The helicopter's tail boom is an aluminium tube, 56 mm across with a wall of only 1 mm. Its stabiliser has to be fastened to it without drilling the tube.

Seen from the front of the boom, with the boom's axis as datum, the stabiliser's mounting tab is 8 mm thick and level with the axis, so its underside lies 4 mm below. It is held by an M4 screw from above at each support, 39 mm to the side of the axis. Air load on the stabiliser is at most 30 N, acting 160 mm from the axis and shared by two supports. A third support of the same kind goes further forward as a spare fixing point.

The supports slide on from the boom's end. That makes 90 a year.

A thin tube that may not be drilled asks for a clamp that presses evenly all round. I mill a ring from 6061-T6, 14 mm wide with a 3.5 mm wall and a 56 mm bore. One side grows into an ear with its top 4 mm below the axis, where the tab lies flat.

A 2 mm slit divides the ear. The upper half has a clearance hole and the lower, thicker half an M4 thread, so the screw that holds the tab also closes the ring.

The air load tries to turn each band with 30 × 0.16 / 2 = 2.4 N m. With 400 N of tension in the ring and a friction of 0.15, the band holds 0.15 × 2π × 400 × 0.028 = 11 N m. The same tension stresses the ring with 8 MPa and the boom's wall with 29 MPa. But the screw pulls outside the middle of the ring's wall, and so bends it beside the ear. Its lever is 9.3 mm above the ear, and 16.4 mm below it, where the ring has curved inward. Unless the boom's thin wall props it there, that adds up to 400 × 16.4 / (14 × 3.5² / 6) = 230 MPa. The sum is 238 MPa, and 6061-T6 yields at about 276 MPa.

This bending sets the wall. A ring of 2.5 mm would bear the plain pull with 11 MPa, but the screw would bend it with 476 MPa, well past yield. The fillets beside the ear are only 1.5 mm, so that the tab lies flat next to the thicker ring. The screw needs only gentle tightening: about 0.32 N m gives the 400 N, and it should get no more, for 500 N could make the ring yield below the ear.

The part in build123d (millimetres):

```python
"""Boom band. The boom's axis is z, and y points up: RIGHT and LEFT are up and down here."""

import math
from build123d import *

CLEAR = {3: 3.4, 4: 4.5, 5: 5.5, 6: 6.6, 8: 8.4, 10: 11}  # clearance holes for metric screws
HUB_SLIT = 2
BOOM_D = 56
BAND_W = 14
BAND_SCREW_Y = 39
STAB_TAB = 8
MAX = (Align.CENTER, Align.CENTER, Align.MAX)
RIGHT = (0, 1, 0)
LEFT = (0, -1, 0)


def facing(point, way):
    """A place on a face whose z points out of the work."""
    return Location(Plane(point, z_dir=way))


def bore(d, depth, places, lead_in=0):
    with Locations(*places):
        Cylinder(d / 2, depth, align=MAX, mode=Mode.SUBTRACT)
        if lead_in:
            Cone(d / 2, d / 2 + lead_in, lead_in, align=MAX, mode=Mode.SUBTRACT)


def outline(corners, radius=0, plane=Plane.XY):
    """A sketch through corners; a third number is that corner's own radius."""
    with BuildSketch() as sketch:
        Polygon(*(c[:2] for c in corners), align=None)
        for c in corners:
            if r := c[2] if len(c) > 2 else radius:
                fillet(sketch.vertices().sort_by_distance((*c[:2], 0))[0], r)
    face = sketch.sketch.face()
    return plane * (face if face.normal_at().Z > 0 else -face)


def on_circle(sketch, radius):
    """The corners where a sketch's other lines meet its circle about the origin."""
    return [v for v in sketch.vertices() if abs(math.hypot(v.X, v.Y) - radius) < 0.01 and abs(v.Y) > 0.01]


top, end = -STAB_TAB / 2, -BAND_SCREW_Y - 6
with BuildPart() as band:
    with BuildSketch() as profile:
        Circle(r := BOOM_D / 2 + 3.5)  # the screw pulls outside this wall and bends it beside the ear
        add(outline([(0, top), (end, top, 2), (end, top - 16, 2), (0, top - 16)]))
        fillet(on_circle(profile, r), 1.5)  # small, so that the tab lies flat
        Circle(BOOM_D / 2, mode=Mode.SUBTRACT)
        with Locations((0, top - 7)):
            Rectangle(BOOM_D, HUB_SLIT, align=(Align.MAX, Align.CENTER), mode=Mode.SUBTRACT)
    extrude(amount=BAND_W / 2, both=True)
    bore(CLEAR[4], 7, [facing((-BAND_SCREW_Y, top, 0), RIGHT)])
    bore(4, 9, [facing((-BAND_SCREW_Y, top - 16, 0), LEFT)])

result = band.part
```
